A box fan needs a guard over its air inlet. Take the fan's axis at the cabinet's back face as datum, with z rearward.

The inlet is 327 mm across. The cabinet offers four holes for 3.9 × 13 mm tapping screws at x, y = ±124 mm. Inside the guard turn the blades (radius 145 mm, to z 9), a hub (radius 48 mm, to z 14), a nut (radius 14 mm, to z 22) and the shaft's end (to z 23).

No gap may admit a 12 mm probe. A push of 20 N at the middle must not make the guard touch anything that turns. Air must pass as freely as it can. The fan's depth limit leaves 55 mm behind the cabinet. Dry rooms, 100,000 a year.

The guard is a PP cage, injection moulded in one piece, with its back 35 mm behind the cabinet. That leaves 9.6 mm between the closed middle and the shaft's end.

Ninety radial ribs, 2 to 2.7 mm wide, keep the widest gap at 2π × 167/90 − 2.7 = 9.0 mm. Sixty would leave 14.8 mm and admit the probe. The middle is a closed disc 116 mm across, mostly over the hub, where little air enters.

Plain ribs are only 3 mm deep. So every sixth one is a spoke 10 mm deep that runs on across the disc to a ring round the nut, and carries a push at the middle out to the sides. The estimated give is 1.8 mm at 20 N, still to be tested. The ribs taper toward the back, and the mould's halves shut on each other between them, so no slides are needed. A 32 degree patch at the bottom is closed.

The part in FreeCAD (millimetres):

```python
"""Rear grille. Here z runs toward the front, and the cabinet's back face lies at z = -85."""

from math import atan2, cos, degrees, radians, sin, tan

import FreeCAD as App
import Part
from FreeCAD import Vector

WALL = 2
RIB_DRAFT = 0.6
RIB_SLOPE = tan(radians(RIB_DRAFT))
LARGE = dict(d=3.9, length=13, head=7.4, height=3.2, pilot=3.1, clear=4.4, boss=8)
BACK = -85
GRILLE_RIBS, GRILLE_RIB_W, GRILLE_RINGS, CORNER_RING, PATCH = 90, 2, (89, 137), (150, 158), 32
GRILLE_BACK, GRILLE_R, GRILLE_LEAN, GRILLE_BEND, GRILLE_T = -120, 167, 20, 18, 3
DISC_R, FLANGE_R, CORNER_RING_FRONT = 58, 170, -103
SPOKES, SPOKE_DEPTH, SPOKE_RING = 15, 10, 20
GRILLE_PARTING = 2.4  # the mould's halves meet this far inside the dome
GRILLE_SCREWS = [(x, y) for x in (-124, 124) for y in (-124, 124)]

ORIGIN, Z = Vector(0, 0, 0), Vector(0, 0, 1)


def block(start, width, root, tip):
    """A drafted rib that runs along x from start, of that width at its root."""
    wide = width / 2
    narrow = wide - abs(tip - root) * RIB_SLOPE
    points = [(-wide, root), (wide, root), (narrow, tip), (-narrow, tip), (-wide, root)]
    wire = Part.makePolygon([Vector(start, y, z) for y, z in points])
    return Part.Face(wire).extrude(Vector(GRILLE_R, 0, 0))


def cage(inset):
    """Half the section of the rear grille's dome: rounded outside, bevelled inside."""
    lean = radians(GRILLE_LEAN)
    rim, back = GRILLE_R - inset / cos(lean), GRILLE_BACK + inset
    corner = rim - (BACK - back) * tan(lean)
    # Distance from the corner to each end of the bevel or the round
    half_turn = radians(90 - GRILLE_LEAN) / 2
    bend = (GRILLE_BEND - inset) / 2 if inset else GRILLE_BEND * tan(half_turn)
    start = Vector(corner - bend, 0, back)
    end = Vector(corner + bend * sin(lean), 0, back + bend * cos(lean))
    if inset:
        turn = Part.LineSegment(start, end)
    else:
        middle = start + Vector(sin(half_turn), 0, 1 - cos(half_turn)) * GRILLE_BEND
        turn = Part.Arc(start, middle, end)
    axis_back, axis_front = Vector(0, 0, back), Vector(0, 0, BACK)
    front = Vector(rim, 0, BACK)
    edges = [
        Part.LineSegment(axis_back, start),
        turn,
        Part.LineSegment(end, front),
        Part.LineSegment(front, axis_front),
        Part.LineSegment(axis_front, axis_back),
    ]
    return Part.Face(Part.Wire([edge.toShape() for edge in edges]))


def slab(inset):
    """The dome's section as a slab, wide enough to trim a rib along x."""
    section = cage(inset).translated(Vector(0, -GRILLE_RIB_W, 0))
    return section.extrude(Vector(0, 2 * GRILLE_RIB_W, 0))


def dome(inset):
    """The dome's section, revolved about z."""
    # The seam lies at +y, under a rib
    return cage(inset).revolve(ORIGIN, Z, 360).rotated(ORIGIN, Z, 90)


def ring(points):
    """A ring about z with a section given as (r, z) points."""
    wire = Part.makePolygon([Vector(0, r, z) for r, z in points + points[:1]])
    return Part.Face(wire).revolve(ORIGIN, Z, 360)


depth = BACK - GRILLE_BACK
rib = (
    block(DISC_R - 1, GRILLE_RIB_W + 2 * depth * RIB_SLOPE, BACK, GRILLE_BACK - 1)
    .common(slab(0))
    .cut(slab(GRILLE_T))
)
# Every sixth rib is a deep spoke that runs on across the disc to a ring round the nut
spoke_root, spoke_edge = GRILLE_BACK + WALL, GRILLE_BACK + SPOKE_DEPTH
spoke = block(SPOKE_RING, GRILLE_RIB_W - 0.1, spoke_root, spoke_edge).common(slab(WALL))

# The seams of the flange and its lugs lie where they overlap
flange = Part.makeCylinder(FLANGE_R, WALL, Vector(0, 0, BACK - WALL)).rotated(ORIGIN, Z, 45)
lugs, holes = [], []
for x, y in GRILLE_SCREWS:
    lug = Part.makeCylinder(8, WALL, Vector(x, y, BACK - WALL))
    lugs.append(lug.rotated(Vector(x, y, 0), Z, degrees(atan2(-y, -x))))
    holes.append(Part.makeCylinder(LARGE["clear"] / 2, WALL + 2, Vector(x, y, BACK - WALL - 1)))
flange = flange.multiFuse(lugs).removeSplitter().cut(holes).cut(dome(GRILLE_PARTING))

skin = dome(0.8).cut(dome(GRILLE_T + 0.3))
inner, outer = CORNER_RING

rings = [
    ring(
        [
            (inner + 0.3, GRILLE_BACK),
            (outer - 0.4, GRILLE_BACK),
            (outer, CORNER_RING_FRONT),
            (inner, CORNER_RING_FRONT),
        ]
    )
]
wide = 3.5 / 2
narrow = wide - 2 * GRILLE_T / tan(radians(87))
for r in GRILLE_RINGS:
    rings.append(
        ring(
            [
                (r - narrow, GRILLE_BACK),
                (r + narrow, GRILLE_BACK),
                (r + wide, GRILLE_BACK + 2 * GRILLE_T),
                (r - wide, GRILLE_BACK + 2 * GRILLE_T),
            ]
        )
    )

disc = Part.makeCylinder(DISC_R, GRILLE_PARTING, Vector(0, 0, GRILLE_BACK)).rotated(ORIGIN, Z, 90)

# Drafted ring round the nut
floor = GRILLE_BACK + GRILLE_PARTING
half = GRILLE_RIB_W / 2
half_root = half + (spoke_edge - floor) * RIB_SLOPE
hub = ring(
    [
        (SPOKE_RING - half_root, floor),
        (SPOKE_RING + half_root, floor),
        (SPOKE_RING + half, spoke_edge),
        (SPOKE_RING - half, spoke_edge),
    ]
)

# Closed patch at the bottom, for the rating label
below = Vector(0, 0, GRILLE_BACK - 1)
patch = (
    Part.makeCylinder(FLANGE_R, depth + 2, below, Z, PATCH)
    .cut(Part.makeCylinder(inner + 2, depth + 2, below))
    .rotated(ORIGIN, Z, -90 - PATCH / 2)
)

ribs = [rib.rotated(ORIGIN, Z, 90 + i * 360 / GRILLE_RIBS) for i in range(GRILLE_RIBS)]
spokes = [spoke.rotated(ORIGIN, Z, 90 + i * 360 / SPOKES) for i in range(SPOKES)]

# The rings and the patch are the parts of the skin that stay
web = skin.common(rings[0].multiFuse(rings[1:] + [patch]))
grille = web.multiFuse([disc, hub, flange] + ribs + spokes).removeSplitter()

result = grille
Part.show(result)
```
